The last turning piece of a welding robot's hollow wrist: the torch mount bolts to its front, and the torch cable passes through it.

Measured forward from the wrist bearing's front face:

- Bearing inner ring: 40 mm bore, 59 mm outside. The fixed outer ring lies close round it, with its front face level. Eight M4 screws come through it from behind, on a 48 mm circle.
- A lip seal for a 60 mm shaft runs from 10 to 17 mm. The fixed cover round it also ends at 17.
- Torch mount: seats at 28 mm on a 55 h7 pilot 4 mm high, with a 45 mm recess inside it, six M4 on a 65 mm circle and a 4 mm pin.
- The cable needs a smooth 35 mm passage.
- Load: 6 kg centred 200 mm ahead; 33 N m of twist at peak.
- The joint's zero position must be visible, against a dot on the fixed cover's front face, on the side opposite the pin.
- Hirers change torches often. 400 a year.

Small threads used over and over, and a seal lip running on the neck, call for steel. I turn the flange from heat-treated 42CrMo4, so no hardening follows to distort it.

From the back it has a short spigot in the bearing's bore, then a 60 mm neck for the seal, then a disc 75 mm across and 10 mm thick. The disc starts 1 mm in front of the fixed cover. A 1.5 mm chamfer on the neck's rear edge leaves a seat 57 mm across, which clears the bearing's outer ring. The torch's pilot and recess are turned on its face.

The eight rear threads are 13 mm deep and lie in the neck's wall, between the 35 mm passage and the seal's track. At peak each carries 33 / 0.024 / 8 = 172 N across. The six torch threads go right through the disc, so each has its full 10 mm. A torch's screws must reach no farther in than that: at 11 mm they meet the seal, which stands still.

The pin hole is reamed between two of those screws, and a drilled dot on the disc's edge marks zero. Both mouths of the passage are chamfered for the cable.

CAD program (FreeCAD, mm):

```python
"""Tool flange. Levels run forward along z from the wrist's centre; the bearing's front face is at 77."""

import math
import FreeCAD as App
import Part
from FreeCAD import Vector

LEAD_IN = 0.5  # chamfer of seats and pilots
SLIP = 0.04  # a pilot is this much under its bore
PITCH = {3: 0.5, 4: 0.7, 5: 0.8, 6: 1, 8: 1.25, 10: 1.5, 12: 1.75}
DRILL_POINT = 140
DOWELS = {10: 20, 6: 16, 4: 10}  # the length of each size; half of it stands in each part
DOT_MARK = 3
DOT_DEEP = 1.5
WAYS = {"+Y": Vector(0, 1, 0), "+Z": Vector(0, 0, 1), "-Z": Vector(0, 0, -1)}


def spot(way, level, at):
    """The place on a face whose z looks out of it."""
    u, v = at
    point = Vector(u, level, v) if way[-1] == "Y" else Vector(u, v, level)
    return App.Placement(point, App.Rotation(Vector(0, 0, 1), WAYS[way]))


def polar(radius, angle):
    return radius * math.cos(math.radians(angle)), radius * math.sin(math.radians(angle))


def ring(pcd, count):
    return [polar(pcd / 2, 360 * k / count) for k in range(count)]


def turned(profile):
    """Revolves a section of (diameter, level) points."""
    points = [Vector(d / 2, 0, level) for d, level in profile]
    section = Part.Face(Part.makePolygon(points + points[:1]))
    return Part.makeSolid(section.revolve(Vector(0, 0, 0), Vector(0, 0, 1), 360))


def chamfered(*profile):
    """A turned section in which a third number is a chamfer at that corner."""
    out = []
    for k, (d, level, *size) in enumerate(profile):
        for other in (profile[k - 1], profile[(k + 1) % len(profile)]) if size else ():
            reach = size[0] / math.hypot((other[0] - d) / 2, other[1] - level)
            out.append((d + (other[0] - d) * reach, level + (other[1] - level) * reach))
        out += [] if size else [(d, level)]
    return out


def holes(way, level, points, d, depth, wide=0, deep=0):
    """Drilled holes of diameter d; a thread or a ream is wide and deep."""
    mouth = [(wide, 0), (wide, -deep), (d, -deep)] if wide else [(d, 0)]
    tip = depth + d / 2 / math.tan(math.radians(DRILL_POINT / 2))
    hole = turned([(0, 0), *mouth, (d, -depth), (0, -tip)])
    return [hole.transformed(spot(way, level, p).toMatrix()) for p in points]


def tapped(way, level, points, size, depth):
    pitch = PITCH[size]
    return holes(way, level, points, round(size - pitch + 0.01, 1), depth + 2 * pitch, size, depth)


def dowelled(way, level, points, size):
    """Reamed holes for dowels, which are pressed into the part."""
    depth = DOWELS[size] / 2
    return holes(way, level, points, size - 0.2, depth + 1, size, depth)


def dot_mark(way, level, at):
    return holes(way, level, [at], DOT_MARK, DOT_DEEP)


ROLLER_BORE = 40
ROLLER_WIDE = 15
ROLLER_AT = 62
ROLLER_INNER_SCREWS = ring(48, 8)
ROLLER_END = ROLLER_AT + ROLLER_WIDE
PASSAGE = 35
FLANGE_FACE, FLANGE_D, FLANGE_THICK, FLANGE_PILOT, FLANGE_RECESS, FLANGE_NECK = 105, 75, 10, 55, 45, 60
TOOL_SCREWS, TOOL_DOWELS = ring(65, 6), [polar(65 / 2, 270)]
TOOL_FLANGE = chamfered(
    (PASSAGE, ROLLER_END - 4, LEAD_IN),
    (ROLLER_BORE - SLIP, ROLLER_END - 4, LEAD_IN),
    (ROLLER_BORE - SLIP, ROLLER_END),
    (FLANGE_NECK, ROLLER_END, 1.5),
    (FLANGE_NECK, FLANGE_FACE - FLANGE_THICK),
    (FLANGE_D, FLANGE_FACE - FLANGE_THICK, LEAD_IN),
    (FLANGE_D, FLANGE_FACE, LEAD_IN),
    (FLANGE_PILOT - 0.02, FLANGE_FACE),
    (FLANGE_PILOT - 0.02, FLANGE_FACE + 4, LEAD_IN),
    (FLANGE_RECESS, FLANGE_FACE + 4, LEAD_IN),
    (FLANGE_RECESS, FLANGE_FACE - 2),
    (PASSAGE, FLANGE_FACE - 2, LEAD_IN),
)
TOOL_FLANGE_HOLES = {
    "gear screws": tapped("-Z", ROLLER_END, ROLLER_INNER_SCREWS, 4, 13),
    "tool screws": tapped("+Z", FLANGE_FACE, TOOL_SCREWS, 4, FLANGE_THICK + 1.5),
    "pin hole": dowelled("+Z", FLANGE_FACE, TOOL_DOWELS, 4),
    "zero mark": dot_mark("+Y", FLANGE_D / 2, (0, FLANGE_FACE - FLANGE_THICK / 2)),
}

flange = turned(TOOL_FLANGE)
for feature in TOOL_FLANGE_HOLES.values():
    flange = flange.cut(feature)

result = flange
Part.show(result)
```
